A microscope's slide lies on this moving table, which travels from 35 mm forward to 15 mm back of the optical axis over a fixed plate and may carry a 10 N hand. From its top face: the fixed plate's dovetail starts 10 mm down, 110.8 mm wide, its 60 degree flanks closing in to 19 mm down, with brass liners 2.5 mm wide beside it and 1 mm thick on it; a cross slide with its gib needs a 60 degree way, 14 mm wide at the top and 6.5 deep, centred 68 mm behind the axis. A control screws in from below, 13 x 0.75 mm, 78 mm right and 54.5 behind the axis, seated 17 mm down; the condenser's tip, 23 mm across and shifting 2 mm, must always reach the slide. A vernier post on the fixed plate, 5 mm wide and 12 long, 68.5 mm right of the axis and 10 in front, comes up through the table to 0.2 mm below its top face. The slide holder's vernier, 9 mm long, starts 16 mm left of the axis at mid-travel and moves 40 mm either way along the scale across. The control's lower pinion, 15 mm across, turns 18.8 to 23 mm down and needs a guard at the table's edge. The stops run in slots 4 mm wide, one in the fixed plate, 46 mm left of the axis, and one along the underside of the cross slide. Needed: 3,000 a year, proof against oil and ethanol, with millimetre scales for both travels.

A broad table with ribs, bosses and pockets suits die casting in A380 at 3,000 a year; only the top, the two ways, the holes and the scales are machined. It is painted black.

The plate is 17 mm deep but hollow below, so that the table is about 3.5 mm thick. Outer walls have 2 degrees of draft and the pockets 3.

The opening is 36 mm wide and 86 long: 50 mm of travel plus 36, with 17 mm corners, so the condenser's tip clears at both ends.

The lower way is milled 9 mm down and 0.2 mm wider on the left, where the liner is a gib. Four M3 screws set it, and four more set the cross slide's gib. Under the cross way about 2.3 mm of metal remains.

A stop pin's hole and an M3 stop screw's boss end the travels. The scales are engraved directly: 61 marks fore and aft, 91 across. As drawn, the scale across misses part of its travel: the vernier's zero goes from 56 mm left of the axis to 24 right, but the marks start 45 left, so the last 11 mm can't be read. The 91 marks must start 57 mm left instead; they then end 33 right, as far as the vernier's last mark goes.

The part in CadQuery (millimetres):

```python
"""Upper plate."""

import cadquery as cq
from math import radians, tan

GIB_W = 2.5
GIB_GAP = 0.2
GIB_SCREW_DEEP = 3
DIMPLE_TOUCH = 0.78
PIN_PRESS = 0.02  # dowel in a reamed hole
FLANK = tan(radians(30))
PITCH = {3: 0.5}
UP = cq.Vector(0, 0, 1)
DOWN = cq.Vector(0, 0, -1)
RIGHT = cq.Vector(1, 0, 0)
REAR = cq.Vector(0, 1, 0)
FRONT = cq.Vector(0, -1, 0)
SIDES = (-1, 1)
MODULE = 0.5
PINION_TEETH = 20
PINION_R = MODULE * PINION_TEETH / 2
STAGE_T = 17
WAY_Z = -9
LOWER_TOP = -10
STAGE_FRONT = -61
STAGE_REAR = 82
WAY_HALF = 58.5
CROSS_Y = 68
CROSS_HALF = 7
CROSS_DEEP = 6.5
CROSS_EDGE = 9
CONTROL_X, CONTROL_Y = 78, CROSS_Y - CROSS_EDGE + MODULE - PINION_R
VERNIER_AT, Y_STOP, X_STOP = (68.5, -10), (-46, 0), (0, CROSS_Y)
TICK_W, TICK_DEEP = 0.24, 0.12


def hole(at, along, *steps):
    """A step is (diameter, depth)."""
    return cq.Vector(at), along, steps


def tapped(at, along, size, length):
    pitch = PITCH[size]
    return hole(at, along, (size, length), (round(size - pitch, 1), length + 2 * pitch))


def gib_tap(tip, along, length):
    """A tapped hole that starts its length behind the seat of the screw's tip."""
    return tapped(cq.Vector(tip) - along * (length - DIMPLE_TOUCH), along, 3, length + 0.5)


def drill(part, holes):
    for at, along, steps in holes:
        for d, depth in steps:
            part = part.cut(cq.Solid.makeCylinder(d / 2, depth + 1, at - along, along))
    return part


def block(x, y, z):
    return cq.Workplane(origin=(x[0], y[0], z[0])).box(x[1] - x[0], y[1] - y[0], z[1] - z[0], centered=False)


def drafted(z, x, y, height, r, draft=2):
    """A boss or pocket with round corners that narrows as it leaves the plane at z."""
    lean = abs(height) * tan(radians(draft))
    w, h = abs(x[1] - x[0]), abs(y[1] - y[0])
    near = cq.Sketch().rect(w, h).vertices().fillet(r)
    far = cq.Sketch().rect(w - 2 * lean, h - 2 * lean).vertices().fillet(r - lean)
    return (
        cq.Workplane(origin=(sum(x) / 2, sum(y) / 2, z))
        .placeSketch(near, far.moved(cq.Location(cq.Vector(0, 0, height))))
        .loft(ruled=True)
    )


def engrave(part, start, step, count, stroke):
    """The ticks of a straight scale; every fifth is half as long again."""
    ticks = []
    for k in range(count):
        line = stroke * (1 if k % 5 else 1.5)
        middle = start + step * k + line * 0.5
        size = line + step * TICK_W
        ticks.append(cq.Workplane(origin=middle.toTuple()).box(abs(size.x), abs(size.y), 2 * TICK_DEEP).val())
    return part.cut(cq.Compound.makeCompound(ticks))


WAY_LAND = 53
WAY_GIB_TAPS = [
    gib_tap(
        (GIB_SCREW_DEEP * FLANK - WAY_HALF, (STAGE_FRONT + STAGE_REAR) / 2 + (k - 1.5) * 36, WAY_Z - GIB_SCREW_DEEP),
        cq.Vector(1, 0, FLANK).normalized(),
        7,
    )
    for k in range(4)
]
CROSS_GIB_TAPS = [
    gib_tap(
        ((k - 1.5) * 48, CROSS_Y + CROSS_HALF - GIB_GAP + GIB_SCREW_DEEP * FLANK, -GIB_SCREW_DEEP),
        FRONT,
        5.8,
    )
    for k in range(4)
]
UPPER_HOLES = [
    tapped((*Y_STOP, WAY_Z), UP, 3, 4.5),
    hole((*X_STOP, -CROSS_DEEP), DOWN, (3 - PIN_PRESS, 5)),
    *WAY_GIB_TAPS,
    *CROSS_GIB_TAPS,
]


def upper_plate_core():
    core = cq.Workplane(obj=cq.Solid.makeCone(5.7, 5, 13.5, cq.Vector(CONTROL_X, CONTROL_Y, -STAGE_T), UP))
    for x, y, top, r in [
        ((-53.4, 53.4), (-80, 100), LOWER_TOP + 0.3, 2),
        ((-WAY_LAND, WAY_LAND), (STAGE_FRONT + 4, 55.5), -3.5, 2),
        *[((s * 28, s * 42), (-80, 100), WAY_Z + 0.2, 2) for s in SIDES],
        *[
            ((s * wall, s * x), (y, end), -3.5, r)
            for s, wall, end in ((-1, 61, 55.5), (1, 59.8, 42))
            for x, y, r in ((72, -57, 4), (76.5, -53, 5), (79, 0, 2))
        ],
        ((-81.5, -61), (45, 78), LOWER_TOP, 3),
        ((59.8, 68), (35, 78), LOWER_TOP, 3),
        ((59.8, 81.5), (68, 78), LOWER_TOP, 3),
        *[((s * 59.8, s * 68), (33, 55.5), -3.5, 2) for s in SIDES],
    ]:
        core = core.union(drafted(-STAGE_T, x, y, STAGE_T + top, r, 3))
    # boss for the stop screw
    return core.cut(
        drafted(WAY_Z - 0.3, (Y_STOP[0] - 3, Y_STOP[0] + 3), (Y_STOP[1] - 3, Y_STOP[1] + 3), 8, 2.5, -3)
    )


def upper_plate_casting():
    plan = (
        cq.Sketch()
        .polygon([(80, STAGE_FRONT), (87, STAGE_REAR), (-87, STAGE_REAR), (-80, STAGE_FRONT), (80, STAGE_FRONT)])
        .vertices("<Y")
        .fillet(14)
        .reset()
        .vertices(">Y")
        .fillet(3)
        .reset()
    )
    guard_y = (CONTROL_Y - 12, CONTROL_Y + 12)
    top = 0.5
    return (
        cq.Workplane(origin=(0, 0, -STAGE_T))
        .placeSketch(plan)
        .extrude(STAGE_T + 2, taper=2)
        .cut(block((-95, 95), (-70, 76), (top, 5)))
        .union(drafted(-STAGE_T, (80, 90), guard_y, 9, 1.5))  # guard over the pinion
        .union(drafted(-STAGE_T, (86.6, 90), guard_y, -7, 1.5))
        .cut(upper_plate_core())
        .cut(drafted(top, (-100, 100), (CROSS_Y - 6.5, CROSS_Y + 6.5), -CROSS_DEEP, 2, 3))
        .cut(drafted(top, (-18, 18), (-36, 50), -5, 17, 3))
        .cut(drafted(top, (VERNIER_AT[0] - 3.5, VERNIER_AT[0] + 3.5), (-33, 33), -5, 1, 3))
    )


plate = upper_plate_casting().cut(block((-95, 95), (-70, 76.5), (0, 5)))
for s, half in zip(SIDES, (WAY_HALF + GIB_GAP, WAY_HALF)):
    plate = plate.cut(
        cq.Workplane("XZ")
        .polyline([(s * 30, WAY_Z), (s * 30, WAY_Z - 9), (s * (half - 9 * FLANK), WAY_Z - 9), (s * half, WAY_Z)])
        .close()
        .extrude(100, both=True)
    )
cross_foot = CROSS_HALF + CROSS_DEEP * FLANK
plate = plate.cut(
    cq.Workplane("YZ", origin=(0, CROSS_Y, 0))
    .polyline([(cross_foot, -CROSS_DEEP), (CROSS_HALF, 0), (-CROSS_HALF, 0), (-cross_foot, -CROSS_DEEP)])
    .close()
    .extrude(100, both=True)
)
plate = drill(plate, UPPER_HOLES + [hole((CONTROL_X, CONTROL_Y, -STAGE_T), UP, (13, 7), (12.25, 14))])
plate = engrave(plate, cq.Vector(VERNIER_AT[0] - 4.3, -31, 0), REAR, 61, cq.Vector(-2.4, 0, 0))
plate = engrave(plate, cq.Vector(-45, 77, 2), RIGHT, 91, cq.Vector(0, 2.4, 0))

result = plate
```
